- Holds a 12 g pilot camera by its lens barrel, 13.9 to 14 mm across, and tilts it from level to 45° up on a racing quadcopter. One screw must lock both lens and tilt.
- Datum: the hinge axis, which runs crosswise.
- Fixed tongue on the axis: 2.8 mm wide, 4.2 mm across. The block above it starts 2.55 mm from the axis, and screw bosses start 8 mm to each side.
- Pivot screw: M1.6 x 10, with a disc spring 0.25 mm thick when flat that presses with 110 N. Its thread is a brass insert, 2.6 mm across and 3 mm long.
- A self-adhesive soft strip, 1.5 x 3 mm, lies round 285° of the barrel and is to be pressed 0.4 mm.
- The camera pulls 0.9 N at full throttle. A knock should fold it away unharmed.
- Damp and frost; 3,000 a year.

One screw can lock both if the ring is split and its ends form the hinge lugs. Tightening draws the lugs onto the tongue and closes the ring on the barrel.

The slit is 2.9 mm, which slips over the 2.8 mm tongue. The lugs have a radius of 2.25 mm and clear the block by 0.3. The lens axis lies 12.4 mm from the hinge, so the ring's rim stays clear of the lugs.

A front lip of 14.2 mm bore guides the barrel. Behind it a 16.3 mm rebate holds the strip and presses it 0.4 mm. About 1.3 mm of wall is left there, and 2.4 at the lip.

The insert goes in from the outer side of one lug, against a 0.55 mm shoulder, so the screw pulls it home instead of out.

PA6-GF30 limits creep under the spring. The mould parts on the ring's middle plane with 1° of draft round the rim. Its core forms the rebate, and side pins form the pivot hole and insert seat.

CAD program (FreeCAD, mm):

```python
"""Camera ring. The split lens clamp, hanging plumb from its pivot, which is the x axis."""

import FreeCAD as App
import Part
from FreeCAD import Vector
from math import atan2, cos, hypot, radians, sin, sqrt, tan


DRAFT = 1
LENS_D = 14  # barrel of an M12 board-camera lens, 13.9 to 14
RING_BORE = LENS_D + 0.2  # the front lip guides the barrel; the liner behind it grips
RING_WALL, RING_DEPTH, RING_DROP, SHOULDER_R, RING_EDGE_R, LENS_LEAD_IN = 2.4, 4.5, 12.4, 1.5, 0.4, 0.3
THROAT_R = SHOULDER_R + RING_WALL
LINER_T, LINER_W, LINER_ARC, LINER_GLUE = 1.5, 3, 285, 0.05  # self-adhesive strip in a rebate behind the lip
LINER_SQUEEZE = 0.4  # a side: the barrel spreads the slack lugs, and the screw draws them home against 9 N and presses the liner so far
LINER_BORE = LENS_D - 2 * LINER_SQUEEZE
REBATE_D, REBATE_ARC, REBATE_BLEND = LINER_BORE + 2 * (LINER_T + LINER_GLUE), LINER_ARC + 6, 0.3
KNUCKLE_L = 10
TONGUE_W = 2.8
LUG_PLAY = 0.1  # lets the ring slip over the tongue; drawn as moulded, though the screw closes it
PIVOT_CLEAR = 1.8
INSERT_D, INSERT_L = 2.6, 3  # brass, set into the left lug from outside, so that the screw pulls it onto its shoulder


def lens_arc(outside, angle):
    """So many degrees of a ring round the lens, open toward the throat, on the back face of the camera ring."""
    def at(radius, turn):
        return Vector(radius * sin(turn), RING_DEPTH / 2, -RING_DROP - radius * cos(turn))

    outer, inner, half = outside / 2, LINER_BORE / 2, radians(angle / 2)
    edges = [
        Part.Arc(at(outer, -half), at(outer, 0), at(outer, half)).toShape(),
        Part.LineSegment(at(outer, half), at(inner, half)).toShape(),
        Part.Arc(at(inner, half), at(inner, 0), at(inner, -half)).toShape(),
        Part.LineSegment(at(inner, -half), at(outer, -half)).toShape(),
    ]
    return Part.Face(Part.Wire(edges))


def liner_rebate():
    """The room for the liner, with rounded corners; it ends short of the necks."""
    room = lens_arc(REBATE_D, REBATE_ARC).extrude(Vector(0, -LINER_W, 0))
    # all edges but those of the back and the bore
    edges = [e for e in room.Edges
             if e.CenterOfMass.y < RING_DEPTH / 2 - 0.1
             and max(hypot(v.X, v.Z + RING_DROP) for v in e.Vertexes) > REBATE_D / 2 - 0.1]
    return room.makeFillet(REBATE_BLEND, edges)


def keyhole(wall, top, y):
    """The outline of the bore and the slit with its rounded throat, grown by a wall."""
    radius, half, blend = RING_BORE / 2 + wall, slit / 2 + wall, THROAT_R - wall
    # the throat's arcs keep their centres, whatever the wall
    cx = slit / 2 + THROAT_R
    rise = sqrt((RING_BORE / 2 + THROAT_R) ** 2 - cx ** 2)
    cz, a = rise - RING_DROP, atan2(rise, cx)

    def point(x, z):
        return Vector(x, y, z)

    mid_x, mid_z = cx - blend * cos(a / 2), cz - blend * sin(a / 2)
    end_x, end_z = radius * cos(a), radius * sin(a) - RING_DROP
    return Part.Wire([
        Part.LineSegment(point(-half, top), point(half, top)).toShape(),
        Part.LineSegment(point(half, top), point(half, cz)).toShape(),
        Part.Arc(point(half, cz), point(mid_x, mid_z), point(end_x, end_z)).toShape(),
        Part.Arc(point(end_x, end_z), point(0, -RING_DROP - radius), point(-end_x, end_z)).toShape(),
        Part.Arc(point(-end_x, end_z), point(-mid_x, mid_z), point(-half, cz)).toShape(),
        Part.LineSegment(point(-half, cz), point(-half, top)).toShape(),
    ])


slit, r = TONGUE_W + LUG_PLAY, RING_DEPTH / 2

# front half of the body, drafted from the middle plane
taper = r * tan(radians(DRAFT))
body = Part.makeLoft([keyhole(RING_WALL, 0, 0), keyhole(RING_WALL - taper, -taper, -r)], True, True)
rim = [e for e in body.Edges if e.CenterOfMass.y < -r + 0.01 and e.CenterOfMass.z < -0.5]
body = body.makeFillet(RING_EDGE_R, rim)
ring = body.fuse(body.mirror(Vector(0, 0, 0), Vector(0, 1, 0))).removeSplitter()

knuckle = Part.makeCylinder(r, KNUCKLE_L, Vector(-KNUCKLE_L / 2, 0, 0), Vector(1, 0, 0))
ring = ring.fuse(knuckle).removeSplitter()

opening = Part.Face(keyhole(0, RING_DROP, -RING_DEPTH)).extrude(Vector(0, 2 * RING_DEPTH, 0))
ring = ring.cut(opening)

for side in (-1, 1):
    ring = ring.cut(Part.makeCone(RING_BORE / 2 + LENS_LEAD_IN, RING_BORE / 2 - LENS_LEAD_IN, 2 * LENS_LEAD_IN,
                                  Vector(0, side * r, -RING_DROP), Vector(0, -side, 0)))

ring = ring.cut(liner_rebate())

pivot = Part.makeCylinder(PIVOT_CLEAR / 2, KNUCKLE_L + 2, Vector(-KNUCKLE_L / 2 - 1, 0, 0), Vector(1, 0, 0))
seat = Part.makeCylinder(INSERT_D / 2, INSERT_L, Vector(-KNUCKLE_L / 2, 0, 0), Vector(1, 0, 0))
ring = ring.cut(pivot).cut(seat)

result = ring.removeSplitter()
Part.show(result)
```
